- Keeps the coils of a compression spring from rubbing on the rod inside it, at the spring's fixed end.
- Datum: the face of the rod's flange, on which the spring stands.
- Rod: aluminium, 19.9 mm before hard anodising and 19.93 mm after it. The part goes on from the free end and must stay against the flange.
- Spring: 25 mm inside, 5 mm wire, moving up to 30 mm at every bend of the wearer, about 1.1 million times.
- A sliding seat enters the spring from the far end. At full stroke its skirt comes to 37 mm from the datum.
- The side load is only what the coils give as they bow. The space is greased for life and closed.
- Yearly need: 1,200.

Steel coils would soon wear through the rod's anodised skin, so something softer and slippery has to lie between. Acetal runs well against steel and turns cleanly from rod. At 1,200 a year a plain sleeve doesn't need a mould.

The bore is 19.85 mm, 0.08 mm under the anodised rod, so the sleeve grips without a fastener. A 0.5 mm lead-in at the flange end starts it on the rod. Outside it measures 24.4 mm, which leaves the coils 0.3 mm all round and a wall of about 2.3 mm.

The length comes from the sliding seat. Its skirt arrives at 37 mm, so I stop at 32 mm and keep 5 mm between them at full stroke. The last 3 mm taper down to 22.4 mm, so a coil that moves across the end rides up a slope and doesn't catch on an edge.

The model, in FreeCAD:

```python
"""Spring guide. Keeps the spring's coils off the rod."""

import FreeCAD as App
import Part
from FreeCAD import Vector

LEAD_IN = 0.5
ROD_D = 19.9  # before anodising, which adds 0.03
GUIDE_D, GUIDE_L, GUIDE_FIT = 24.4, 32, 0.05


def turned(points):
    """A solid of revolution about z from its (radius, z) outline."""
    outline = Part.makePolygon([Vector(r, 0, z) for r, z in points + points[:1]])
    return Part.Face(outline).revolve(Vector(0, 0, 0), Vector(0, 0, 1), 360)


GUIDE_BORE = ROD_D - GUIDE_FIT
GUIDE = [(GUIDE_D / 2, 0), (GUIDE_D / 2, GUIDE_L - 3), (GUIDE_D / 2 - 1, GUIDE_L)]

guide = turned([(GUIDE_BORE / 2 + LEAD_IN, 0), *GUIDE, (GUIDE_BORE / 2, GUIDE_L), (GUIDE_BORE / 2, LEAD_IN)])

result = guide
Part.show(result)
```
